A tracked carrier has one lengthwise beam inside each track. The beam links the wheel cranks to the frame. Distances run forward from the rearmost crank pivot.

- Five pivot bosses, 22 mm outside, pass through it crosswise at 0, 32, 345, 377 and 540 mm.
- Crank plates straddle it, 43 mm apart inside; a 1 mm bush flange lies on each side.
- Cross members rest on a flat top 20 mm above the pivots. They are 40 mm wide, centred at -142 and 194 mm.
- Rubber stops strike a flat underside 20 mm below the pivots.
- Two upright plates stand on its top from 610 to 696 mm, and two shock lugs at 457 mm. The inner plate runs on to 712 mm and reaches 20 mm down in front of the beam's end.
- A 218 mm sprocket turns in the same plane, its axis at -256 mm and 98 mm above the pivots.
- Load: 1,475 N down at 194 mm, at worst carried only by the wheels of the rearmost and front cranks, whose axles lie at -68 and 616 mm.
- Wet, muddy use. 400 a year.

Top and underside are fixed 40 mm apart, and the crank plates leave 41 mm across, so a 40 mm square tube fits with 1 mm to spare. At worst the load bends it by 1,475 x 262 x 422 / 684 = 238 Nm; the levers run to the wheels, since the cranks pass their moment into the beam. With a 3 mm wall the section has about 4,850 mm³, which gives 49 MPa, so S235 is ample.

The tube is sawn to 862 mm. It starts 166 mm behind the first pivot, which leaves 4 mm behind the rear cross member for a weld and still clears the sprocket by about 10 mm. It ends at 696 mm, level with the outer upright plate and against the step of the inner one.

Five 22.3 mm holes go through both side walls. They lie at mid-height, where bending stress is lowest, and passing through both walls lets each boss be welded at both ends. Holes of 22 mm would be no wider than the bosses, which leaves no play to slide these in. The extra 0.3 mm gives that play, and the welds bridge it. Powder coating follows welding.

The part in CadQuery (millimetres):

```python
"""Side beam.

The origin is the middle of the tube, 265 mm ahead of the rearmost pivot; Z runs forward, Y up.
The places below are counted forward from the sprocket's axis.
"""

import cadquery as cq

HEAVY = (3, 4)  # wall and outer corner radius
BEAM = 40
BEAM_REAR, BEAM_NOSE = 90, 952
BEAM_L, BEAM_Y = BEAM_NOSE - BEAM_REAR, (BEAM_NOSE + BEAM_REAR) / 2
FRONT_PIVOT_Y, PAIRS_Y, PAIR_GAP = 796, (617, 272), 32  # front pivot, middles of the two pairs, and distance between the pivots of a pair
FRONT_LIFT = 8  # the taut track lifts the front crank by this angle
PIVOT_BOSS_D, PIVOT_BOSS_PLAY = 22, 0.3  # the play lets a boss slide through both walls
STATIONS = [(FRONT_PIVOT_Y, 1, FRONT_LIFT), *[(y + way * PAIR_GAP / 2, way, 0) for y in PAIRS_Y for way in (1, -1)]]  # pivot, wheel ahead or behind, angle


def tube(w, h, length, wall, r):
    outer = cq.Workplane("XY").box(w, h, length).edges("|Z").fillet(r)
    inner = cq.Workplane("XY").box(w - 2 * wall, h - 2 * wall, length).edges("|Z").fillet(r - wall)
    return outer.cut(inner)


# for the pivot bosses
boss_holes = (
    cq.Workplane("YZ")
    .pushPoints([(0, y - BEAM_Y) for y, _, _ in STATIONS])
    .circle((PIVOT_BOSS_D + PIVOT_BOSS_PLAY) / 2)
    .extrude(BEAM, both=True)
)

beam = tube(BEAM, BEAM, BEAM_L, *HEAVY).cut(boss_holes)

result = beam
```
